Two of these stand upright in the nose of a small quadcopter, one each side of a 2 g camera, and carry its tilt axis; that makes 800 a year. Each is trapped between a lower plate 2.5 mm thick and an upper one 1.5 mm thick, 22 mm apart, through slots of 5.4 by 1.7 mm that lie one above the other, and from the slot's centre on the lower plate's top face the tilt axis is 1.5 mm aft and 13.2 mm up. There a soft insert pushes in, with an oval boss 8.1 by 5.9 mm and 1.5 mm high and a flange 12 by 10 mm against the inner face, a standoff's corner stands 5.5 mm ahead of the slot's centre, and a hard landing loads the pair with about 1.4 N.

The load is tiny, so mass decides. Phenolic laminate weighs half as much as aluminium, and 1.5 mm matches the insert's boss. The plate is routed from sheet.

It is 15.6 mm long and fills the 22 mm between the plates. The front edge is 5.4 mm ahead of the slot's centre, just behind the standoff, and the insert's flange still bears fully on the face. One tab at each end, 4.6 mm wide, goes through its slot and ends flush: 2.5 mm long below, 1.5 mm above. No screws are needed, since the upper plate traps it.

A router can't leave a sharp inside corner, so 1.2 mm round reliefs on both sides of each tab let the shoulders seat. The window is an oval of 7.8 by 5.6 mm, 0.3 mm smaller than the boss, which it grips and keeps from turning.

The part in build123d (millimetres):

```python
"""Side plate. Lies flat: x points aft, y up from the lower plate's top face.

The origin is the craft's middle, so the slots' centre is at x = -28.6. DECK and PIVOT_Z are heights above the ground.
"""

from build123d import *

GUARD_FLOOR = 1.8
BOTTOM_T = 2.5
TOP_T = 1.5
SIDE_T = 1.5
CLEAR_HEIGHT = 22
DECK = GUARD_FLOOR + BOTTOM_T
SIDE_FRONT = -34
SIDE_REAR = -18.4
TAB_X, TAB_L = -28.6, 4.6
TAB_RELIEF_D = 1.2  # lets the routed tab's shoulders seat
PIVOT_X, PIVOT_Z = -27.1, 17.5
WINDOW_L, WINDOW_H = 7.8, 5.6

with BuildPart() as plate:
    with BuildSketch():
        with Locations((SIDE_FRONT, 0)):
            Rectangle(SIDE_REAR - SIDE_FRONT, CLEAR_HEIGHT, align=Align.MIN)
        with Locations((TAB_X, -BOTTOM_T)):
            Rectangle(TAB_L, BOTTOM_T + CLEAR_HEIGHT + TOP_T, align=(Align.CENTER, Align.MIN))
        with Locations((TAB_X, CLEAR_HEIGHT / 2)):
            with GridLocations(TAB_L + TAB_RELIEF_D, CLEAR_HEIGHT, 2, 2):
                Circle(TAB_RELIEF_D / 2, mode=Mode.SUBTRACT)
        with Locations((PIVOT_X, PIVOT_Z - DECK)):
            SlotOverall(WINDOW_L, WINDOW_H, mode=Mode.SUBTRACT)
    extrude(amount=SIDE_T)

result = plate.part
```
